Network cards slide into a server from the rear, in the plane of its main board. A guide along each edge steers the card into its socket.

Datum: the middle line of the card's bay, the chassis floor, and the inner face of the rear panel.

- Card: 76 mm wide, 1.57 mm thick, its mid-plane 5 mm above the floor.
- The main board's edge runs 43 mm from the middle line, beside some of the guides.
- The card's socket ends 99 mm in front of the rear panel.
- The floor is 1 mm steel, and its underside must stay flush.
- Load: the card's weight, some 3 N, and light rubbing.
- Insulating and V-0.
- Two guides per bay, two bays: 40,000 a year. One shape should serve both edges.

A guide that is the same all along its length, but for a chamfer at each end, can be sawn from a plastic profile, so I use extruded PC-ABS V-0 and need no mould. Turned end for end, the same piece serves the other edge.

The section is 6 mm wide and 9 mm high. With its centre 39.8 mm from the bay's middle it stays 0.2 mm clear of the main board. The groove is 1.9 mm high, centred 5 mm above the floor, and 1.5 mm deep: it holds 1.2 mm of the card's edge, with 0.3 mm of play at the side. At 92 mm long the guide fits between socket and panel with a few millimetres at each end.

Two 2 mm holes, 70 mm apart, take countersunk thread-forming screws, 2.5 x 5 mm, from under the floor. Only 0.5 mm of plastic separates the holes from the groove, and a thread beside it would leave 0.25 mm. Screws 6 mm long would reach 5 mm into the guide and the groove begins at 4.05 mm, so they could bulge or split that wall, however gently they are driven. The 5 mm screws reach 4 mm, and end just below the groove.

A plain sawn end would give the card no lead-in: an edge 1.57 mm thick would have to find a groove of 1.9 mm. So a 1 mm chamfer, milled after sawing, runs round the groove's mouth and opens it to 3.9 mm. Both ends have it, so that the piece can still be turned.

The model, in OpenSCAD:

```openscad
/*
Card rail.

The origin is on the floor's upper face, at the middle of the guide's length and width:
39.8 mm from the bay's middle line and 49 mm in front of the rear panel's inner face.
X runs along the guide, and the groove opens toward -Y, where the bay's middle lies.
BOARD_Z counts from the floor's underside.
*/

$fn = 96;
eps = 0.01;

T = 1.0;
BOARD_Z = 5;
BOARD_T = 2;
RAIL_L = 92;
RAIL_W = 6;
RAIL_H = 9;
RAIL_SCREW_X = 35;
RAIL_HOLE = 2;  // for thread-forming screws 2.5 x 5, which end below the groove
RAIL_LEAD = 1;  // chamfer that leads the card into the groove
RAIL_GROOVE = [for (s = [1, -1]) BOARD_Z + BOARD_T / 2 - T + s * 0.95];
RAIL_GROOVE_Y = -1.5;  // bottom of the groove

// groove that widens at both ends: its plan crossed with its side view
module groove() {
    end = RAIL_L / 2 + eps;
    lead = RAIL_L / 2 - RAIL_LEAD;
    grow = RAIL_LEAD + eps;

    intersection() {
        linear_extrude(RAIL_H)
            polygon([
                [-end, -RAIL_W / 2 - eps],
                [end, -RAIL_W / 2 - eps],
                [end, RAIL_GROOVE_Y + grow],
                [lead, RAIL_GROOVE_Y],
                [-lead, RAIL_GROOVE_Y],
                [-end, RAIL_GROOVE_Y + grow]
            ]);
        rotate([90, 0, 0])
            linear_extrude(RAIL_W)
                polygon([
                    [-end, RAIL_GROOVE[1] - grow],
                    [-lead, RAIL_GROOVE[1]],
                    [lead, RAIL_GROOVE[1]],
                    [end, RAIL_GROOVE[1] - grow],
                    [end, RAIL_GROOVE[0] + grow],
                    [lead, RAIL_GROOVE[0]],
                    [-lead, RAIL_GROOVE[0]],
                    [-end, RAIL_GROOVE[0] + grow]
                ]);
    }
}

// guide of a network card
module rail() {
    difference() {
        translate([-RAIL_L / 2, -RAIL_W / 2, 0])
            cube([RAIL_L, RAIL_W, RAIL_H]);
        for (s = [-1, 1])
            translate([s * RAIL_SCREW_X, 0, -eps])
                cylinder(d = RAIL_HOLE, h = RAIL_H + 2 * eps);
        groove();
    }
}

rail();
```
